- Keeps splashing water out of the joint between a robot's round neck and the flat end of its link.
- The neck is 30 mm across; a 21 mm spigot on it enters the link.
- The spigot stops on a metal shoulder, which leaves a 1 mm gap between the flat faces. This gap can stray by up to 0.3 mm together with the seal's own thickness.
- Two M2 screws cross the gap, 12.2 mm either side of the centre; water must not follow them into the link. Their heads sit outside, in the wet, and they pass through the neck in 2.2 mm holes.
- The seal carries no structural load and must not push the joint apart.
- 20 needed a year.

With the gap fixed by metal, the seal only has to fill it softly. A closed-cell sponge does that with little force; solid rubber squeezed as far would strain two M2 screws.

I take 1.5 mm sheet. It is squeezed by 0.5 mm, a third of its thickness, and by 0.2 mm still when everything strays the wrong way.

The ring covers the whole face, 30 mm outside and 21 mm inside. The screw holes are 2 mm, the same as the screws, so the sponge hugs them and seals round each one. They leave 0.7 mm of sponge toward the spigot and 1.8 mm toward the outside.

Water comes from the outside, but also from the screw heads, down the neck's 2.2 mm holes. There only 12.2 − 1.1 − 10.5 = 0.6 mm of sponge bears on the neck between the water and the spigot. That is too narrow to rely on alone, so each screw goes in with a smear of neutral-cure silicone sealant under its head.

Flat rings like this are cut from sheet by laser, without a die.

The model, in CadQuery:

```python
"""Neck gasket. The sponge hugs the two screws and seals round them"""

import cadquery as cq

GASKET = 1.5
NECK_D = 30
NECK_SPIGOT = 21
NECK_SCREW_R = 12.2

NECK_SCREWS = [(0, -NECK_SCREW_R), (0, NECK_SCREW_R)]
d = 2

sheet = (
    cq.Workplane("XY")
    .circle(NECK_D / 2)
    .circle(NECK_SPIGOT / 2)
    .pushPoints(NECK_SCREWS)
    .circle(d / 2)
    .extrude(GASKET)
)

result = sheet
```
